This is the upright barrel of an oil diffusion pump for a vacuum furnace, one per furnace and 12 a year, with a jet stack up to 448 mm across standing inside it. From the top of the boiler floor on which it stands, an oil-level neck of 60 outside enters at height 34, a foreline pipe of 140 outside at 145 and 30° round from it, cooling tube is soldered on from 258 to 1018, two lugs for a cold cap sit in the bore between 927 and 947, and the top flange, bored 524.1, has its sealing face at 1122. Inside is high vacuum with 7 litres of silicone oil at about 240 °C, outside is the atmosphere, and the cooled part stays near 40 °C.

The barrel has to resist the atmosphere and keep its hot foot from heating its cold wall. Stainless 304 does both and stays clean under hot oil. I roll it from sheet with one welded seam, 524 outside, 1116 long and 4 mm thick.

Between floor and flange such a tube buckles at about 2.42 E (t/D)^2.5 / (0.93 × 2.1) = 12 bar. At 2 mm the same sum gives about 2 bar, too little for a rolled shell with two holes in it.

A thin wall also conducts little. From the oil's surface to the first cooling turn, 16 W/m·K × 0.0065 m² × 200 K / 0.224 m is about 93 W. Carbon steel would carry roughly three times that.

The 516 bore holds the 7 litres at a depth of 34 mm, well under the foreline opening, whose lower edge is 75 up. The top stops 6 mm below the flange's face, which leaves room for a weld inside. The seam stands 70° from the foreline, clear of both holes.

CAD program (FreeCAD, mm):

```python
"""Pump body."""

import FreeCAD as App
import Part
from FreeCAD import Vector

FIT = 0.05  # fit-up gap of a welded seam
ASA = {
    5: (254, 215.9, 8, 18, 22, 140, 6, 150),
}
VALVE_Z = 1547
PUMP_D = 524
PUMP_FLOOR = 425
FORE_OUT_Z = 570
X, Z = Vector(1, 0, 0), Vector(0, 0, 1)


def drill(d, length, place):
    """A cutter of diameter d from the place's point along its direction."""
    point, way = place
    return Part.makeCylinder(d / 2, length, point, way)


def tube(d, wall, height):
    return Part.makeCylinder(d / 2, height).cut(Part.makeCylinder(d / 2 - wall, height))


OIL_LEVEL = 34  # over the floor; the foreline's hole begins 75 over the floor, and the bore of its 6 mm thick pipe 81
FORE_OUT = (Vector(0, 0, FORE_OUT_Z - PUMP_FLOOR), X)
OIL_PORT = (Vector(0, 0, OIL_LEVEL), App.Rotation(Z, -30).multVec(X))

piece = tube(PUMP_D, 4, VALVE_Z - PUMP_FLOOR - 6).rotated(Vector(0, 0, 0), Z, 70)
piece = piece.cut(drill(ASA[5][5] + 2 * FIT, PUMP_D, FORE_OUT))
piece = piece.cut(drill(60 + 2 * FIT, PUMP_D, OIL_PORT))

result = piece
Part.show(result)
```
